This part steadies a long fingertip extension by bearing on the back of the finger bone behind the end joint. Datum: the end joint's axis on the finger's centreline, x toward the tip, z toward the back.

- Finger: 16.6 mm across at the joint and back to x = -8, growing to 17.8 at x = -20. The next joint is at x = -23.
- Extension: ends at x = 4 in a hood 21.4 wide, its top at z = 11.7, its lower edges at z = 5. Two 2.5 mm steel dowels stick out 10 mm rearward at y = ±8, z = 7.7.
- A 1.5 mm elastic cord crosses the back and returns to the wrist as two strands, pulling up to 5 N.

The bone pushes up with 31 N, centred near x = -14. The joint bends 70 degrees, and this part moves with the extension. Neighbouring fingers are 22 mm away. Bare, sweaty skin. We need 200 a year, fitted to measure.

The part must press on a broad patch of bone, never pinch the joint, and fit between fingers. I print it in PA12 powder, lying flat so that layers run along the prongs, and drill the dowel holes.

The saddle runs from x = -8 to -20, 3 mm short of the next joint. Its bore follows the bone and opens by 0.5 mm at the rear. The wall on top thins from about 3.3 mm at the front to 2.6 just ahead of the rear flange.

Two prongs reach forward to the hood. They clear the joint by 0.3 mm, with a 10.6 mm window between them. The lower edges rise from z = 1.5 at the rear to 5 at the hood, so the joint's flanks stay bare. These lower edges are rounded by 0.5 mm toward the skin. So is the skin side of the window's rim, which would otherwise stand sharp 0.3 mm off the bare joint. The window starts at x = -7, 1 mm ahead of the saddle, to leave room for that rounding.

The dowel holes are 2.6 mm, leaving 0.1 for epoxy, with 1.2 mm of wall toward the joint beyond the lead-in. The outside matches the hood's 21.4 mm width.

A low rear flange carries two lugs, 32 degrees either side of centre, with 2 mm eyes for the cord.

CAD program (build123d, mm):

```python
"""Finger yoke."""

import math
from collections import namedtuple
from build123d import *

FINGER_R, FINGER_LENGTH = 10, 110
Beam = namedtuple("Beam", "root waist foam_bore foam_wall step rise drop dowel dowel_length dowel_depth dowel_y dowel_z")
FINGER_BEAM = Beam(8, 6.2, 5, 4, 0.5, 0.5, 1.3, 2.5, 20, 10, 8, 6.4)
Digit = namedtuple("Digit", "r length beam tip depth pivot bone")
FINGER = Digit(FINGER_R, FINGER_LENGTH, FINGER_BEAM, 16, 13.4, 31, 23)
COVER = 0.6
RIM_AHEAD = 4
FLARE_PAST = 0.4
DOWEL_PLAY, DOWEL_ROOM, DOWEL_WALL, LEAD_IN = 0.1, 0.3, 1.4, 0.3  # for the epoxy, across and at each end
PRONG_CLEAR, WINDOW_R = 0.3, 2  # from the bare joint
SADDLE_FRONT, SADDLE_SHORT = 8, 3  # it ends this far short of the next joint
SADDLE_SKIRT, SADDLE_WALL, SADDLE_EASE = 1.5, 2.2, 0.5  # its sides end this high above the bone's axis
YOKE_CORNER, SKIN_EDGE = 2, 0.5
FLANGE_THICK, FLANGE_HEIGHT = 1.6, 2.4
LUG_ANGLE, LUG_D, LUG_THICK, LUG_BACK = 32, 4.4, 2.4, 2.7
CORD_HOLE = 2
JOINT_MORE, BONE_MORE = 0.6, 1.8  # by this much the end joint and the joint behind it are thicker than the fingertip


def polar(radius, angle):
    return Vector(radius * math.cos(math.radians(angle)), radius * math.sin(math.radians(angle)))


def thimble_radius(digit):
    return digit.r + digit.beam.step - COVER


def rim_x(digit):
    return RIM_AHEAD - digit.pivot


def bone_radius(digit, back):
    """Of the wearer's bone under the yoke, that far behind the end joint; it thickens from the saddle's front to its back."""
    share = min(max(back - SADDLE_FRONT, 0) / (saddle_back(digit) - SADDLE_FRONT), 1)
    return (digit.tip + JOINT_MORE + (BONE_MORE - JOINT_MORE) * share) / 2


def saddle_back(digit):
    return digit.bone - SADDLE_SHORT


def shoulder_radius(digit):
    """Of the hood's shoulders, about the dowels."""
    return (digit.beam.dowel + DOWEL_PLAY) / 2 + DOWEL_WALL


def crown(digit):
    """The arch of the hood's back, from shoulder to shoulder: the height of its centre above the extension's axis, and its radius."""
    top, shoulder = thimble_radius(digit) + digit.beam.rise, shoulder_radius(digit)
    rise = top - shoulder - digit.beam.dowel_z
    radius = (digit.beam.dowel_y ** 2 + rise ** 2) / (2 * rise) + shoulder
    return top - radius, radius


def dowel_place(digit, side):
    """On the dowel's axis at the hood's rear end, with Z toward the tip; counted from the extension's origin, 31 ahead of the end joint and 1.3 above it."""
    return Pos(rim_x(digit), side * digit.beam.dowel_y, digit.beam.dowel_z) * Rot(Y=90)


def prong_place(digit, side):
    """The same point on the yoke, with Z toward the wrist."""
    return Pos(digit.pivot, 0, digit.beam.drop) * dowel_place(digit, side) * Rot(X=180)


def hood_edge(digit):
    """The height of the lower edges at the hood's rear end, above the extension's axis."""
    return digit.beam.dowel_z - shoulder_radius(digit)


def yoke_radius(digit, back):
    """Of the yoke's outside about the bone, that far behind the end joint; it narrows from behind the dowels to the round saddle."""
    beam = digit.beam
    start = beam.dowel_length - beam.dowel_depth - RIM_AHEAD
    front = math.hypot(beam.dowel_y, beam.dowel_z + beam.drop) + shoulder_radius(digit) + FLARE_PAST
    rear = bone_radius(digit, saddle_back(digit)) + SADDLE_WALL
    return front + (rear - front) * (back - start) / (saddle_back(digit) - start)


def cord_radius(digit):
    """How far from the bone's axis the cord crosses the yoke."""
    return yoke_radius(digit, saddle_back(digit) - LUG_BACK - CORD_HOLE / 4) + CORD_HOLE / 2


def lug_place(digit, side):
    """In the eye of the yoke's lug on that side, with Y through it and Z outward."""
    return Pos(X=LUG_BACK - saddle_back(digit)) * Rot(X=side * LUG_ANGLE) * Pos(Z=cord_radius(digit))


def arch(digit, more, low, rear, front):
    """A bar with the section of the hood's back and shoulders, grown by more, down to low."""
    centre, radius = crown(digit)
    dowel, shoulder = Vector(digit.beam.dowel_y, digit.beam.dowel_z), shoulder_radius(digit) + more
    flank = dowel.X + shoulder
    meet = dowel + (dowel - Vector(0, centre)).normalized() * shoulder
    with BuildPart() as part:
        with BuildSketch(Plane.YZ.offset(rear)):
            with BuildLine():
                Polyline((-flank, dowel.Y), (-flank, low), (flank, low), (flank, dowel.Y))
                RadiusArc(meet, (flank, dowel.Y), shoulder)
                RadiusArc((-meet.X, meet.Y), meet, radius + more)
                RadiusArc((-flank, dowel.Y), (-meet.X, meet.Y), shoulder)
            make_face()
        extrude(amount=front - rear)
    return part.part


def dowel_hole(digit, depth):
    """From z = 0 upward, for that much of a dowel, with its lead-in."""
    radius, floor = (digit.beam.dowel + DOWEL_PLAY) / 2, depth + DOWEL_ROOM
    with BuildPart() as part:
        with BuildSketch(Plane.XZ):
            Polygon((0, 0), (radius + LEAD_IN, 0), (radius, LEAD_IN), (radius, floor), (0, floor), align=None)
        revolve(axis=Axis.Z)
    return part.part


digit = FINGER

r, beam, back, lift = digit.r, digit.beam, saddle_back(digit), digit.beam.drop
joint, window, rear = bone_radius(digit, 0) + PRONG_CLEAR, beam.dowel_y - shoulder_radius(digit), yoke_radius(digit, back)
bar, hole = Pos(Z=lift) * arch(digit, 0, -r, -back, RIM_AHEAD), dowel_hole(digit, beam.dowel_length - beam.dowel_depth)
with BuildPart() as part:
    # Saddle, tapered like the bone and eased at both ends; it runs out into the section of the hood
    with BuildSketch():
        Polygon((RIM_AHEAD, joint), (-SADDLE_FRONT, joint), (-SADDLE_FRONT - 1, bone_radius(digit, SADDLE_FRONT + 1)), (1 - back, bone_radius(digit, back - 1)),
                (-back, bone_radius(digit, back) + SADDLE_EASE), (-back, rear), (RIM_AHEAD, yoke_radius(digit, -RIM_AHEAD)), align=None)
    revolve(axis=Axis.X)
    add(bar, mode=Mode.INTERSECT)
    # A wedge from the side, which leaves the flanks of the joint bare; its edges are rounded toward the skin
    with BuildSketch(Plane.XZ) as side:
        Polygon((-back, SADDLE_SKIRT), (RIM_AHEAD, hood_edge(digit) + lift), (RIM_AHEAD, 2 * r), (-back, 2 * r), align=None)
        fillet(side.vertices().sort_by_distance((-back, SADDLE_SKIRT))[0], YOKE_CORNER)
    extrude(amount=2 * r, both=True, mode=Mode.INTERSECT)
    lips = part.faces().filter_by(GeomType.PLANE).sort_by(Axis.Z)[:2].edges().filter_by(lambda edge: edge.bounding_box().size.X > SKIN_EDGE)
    fillet([edge for edge in lips if math.hypot(edge.center().Y, edge.center().Z) < joint + SADDLE_EASE], SKIN_EDGE)
    # Window over the joint, between the prongs; it starts ahead of the saddle, which leaves room to round its rim toward the skin
    with BuildSketch():
        with Locations((2 * SKIN_EDGE - SADDLE_FRONT, 0)):
            RectangleRounded(2 * r, 2 * window, WINDOW_R, align=(Align.MIN, Align.CENTER))
    extrude(amount=2 * r, mode=Mode.SUBTRACT)
    rim = part.edges().filter_by(lambda edge: edge.center().X > 0.1 - SADDLE_FRONT and abs(edge.center().Y) < window + 0.1)
    fillet([edge for edge in rim if math.hypot(edge.center().Y, edge.center().Z) < joint + 0.1], SKIN_EDGE)
    with Locations(prong_place(digit, 1), prong_place(digit, -1)):
        add(hole, mode=Mode.SUBTRACT)
    # Flange, and two lugs for the cord
    with BuildSketch(Plane.YZ.offset(-back)):
        Circle(rear + FLANGE_HEIGHT)
        Circle(rear - 1, mode=Mode.SUBTRACT)
        Polygon((0, 0), polar(2 * rear, 90 - LUG_ANGLE), polar(2 * rear, 90 + LUG_ANGLE), align=None, mode=Mode.INTERSECT)
    extrude(amount=FLANGE_THICK)
    for sign in (1, -1):
        with BuildSketch(Plane(lug_place(digit, sign) * Rot(X=90))):
            RectangleRounded(2 * LUG_BACK, LUG_D, LUG_D / 2 - 0.2)
            Circle(CORD_HOLE / 2, mode=Mode.SUBTRACT)
        extrude(amount=LUG_THICK / 2, both=True)

result = part.part
```
